You're closing the top of a welded aluminium box, the robot's front axle. It carries two lamps and a socket, and it takes the blow when the axle reaches the end of its swing.

Datum: the middle of the rear wall's inner face, with distances forward and to each side. The front wall's inner face is at 219 mm, the end walls' at 230 mm each side.

- Lamps: centred 163 mm to each side. Each has two M4 threads 36 mm apart crosswise, 181 mm forward, with its cable between them in a grommet for a 9 mm hole.
- Socket: M20 × 1.5 stem, 12 mm long, 118 mm forward and 208 mm to the left.
- Stops: 30 mm rubber buffers hit with up to 6 kN, 193 mm to each side and 5.5 mm forward.

Rain and mud; 12 a year.

The four walls fix the outline, 460 × 219 mm; thickness and fixings are mine. I choose 6 mm plate in aluminium 5052-H32, which welds well, and cut it by laser.

The buffers decide little here. Their centres lie 5.5 mm from the rear wall, so part of each lands on the wall's edge and the rest on plate welded right beside it.

Six millimetres also gives the M20 × 1.5 socket four turns of thread, with no nut inside. The lamps' screws come from below through 4.5 mm holes, so no screw heads face the mud. An M4 × 12 screw then enters each lamp by 6 mm. A 9 mm hole between each pair takes the grommet and cable.

The small holes are drilled in a jig, and the plate is painted after welding.

CAD program (build123d, mm):

```python
"""Axle top. Forward is -y and left is +x; the rear wall's inner face is at y = -351, its middle at x = 0, and the plate's underside at z = 0."""

from build123d import *

def pair(half, y=0, x=0):
    return [(x - half, y), (x + half, y)]


CENTRE = [(0, 0)]
CLEAR = {3: 3.4, 4: 4.5, 5: 5.5, 6: 6.6, 8: 9, 10: 11}
DRIVE_X = 240
AXLE_FRONT = -578
AXLE_REAR = -341
AXLE_FRAME_T = 8
AXLE_LAMPS = pair(163, -542)
AXLE_SOCKET = (208, -469)
LAMP_WAY = 9
WALL = 10
FLOOR_T = 6
AXLE_IN = DRIVE_X - WALL


def outline(*points):
    """A polygon of (x, y) or (x, y, corner radius)."""
    if sum(a[0] * b[1] - a[1] * b[0] for a, b in zip(points, points[1:] + points[:1])) < 0:
        points = points[::-1]
    with BuildSketch() as sketch:
        Polygon(*[p[:2] for p in points], align=None)
        for x, y, radius in (p for p in points if len(p) == 3 and p[2]):
            fillet(sketch.vertices().sort_by_distance((x, y, 0))[0], radius)
    return sketch.sketch


def rect(x0, x1, y0, y1, radius=0):
    return outline((x0, y0, radius), (x1, y0, radius), (x1, y1, radius), (x0, y1, radius))


def discs(d, points=CENTRE):
    with BuildSketch() as sketch:
        with Locations(*points):
            Circle(d / 2)
    return sketch.sketch


def pad(sketch, z0, z1, on=Plane.XY, mode=Mode.ADD):
    extrude(on.offset(min(z0, z1)) * sketch, abs(z1 - z0), dir=on.z_dir, mode=mode)


def pocket(sketch, z0, z1, on=Plane.XY):
    pad(sketch, z0, z1, on, Mode.SUBTRACT)


def holes(points, d, z0, z1, on=Plane.XY):
    pocket(discs(d, points), z0, z1, on)


def axle_plan():
    return rect(-AXLE_IN, AXLE_IN, AXLE_FRONT + AXLE_FRAME_T, AXLE_REAR - WALL)


with BuildPart() as plate:
    pad(axle_plan(), 0, FLOOR_T)
    for x, y in AXLE_LAMPS:
        holes(pair(18, y + 10, x), CLEAR[4], 0, FLOOR_T)
        holes([(x, y + 10)], LAMP_WAY, 0, FLOOR_T)
    holes([AXLE_SOCKET], 20, 0, FLOOR_T)

result = plate.part
```
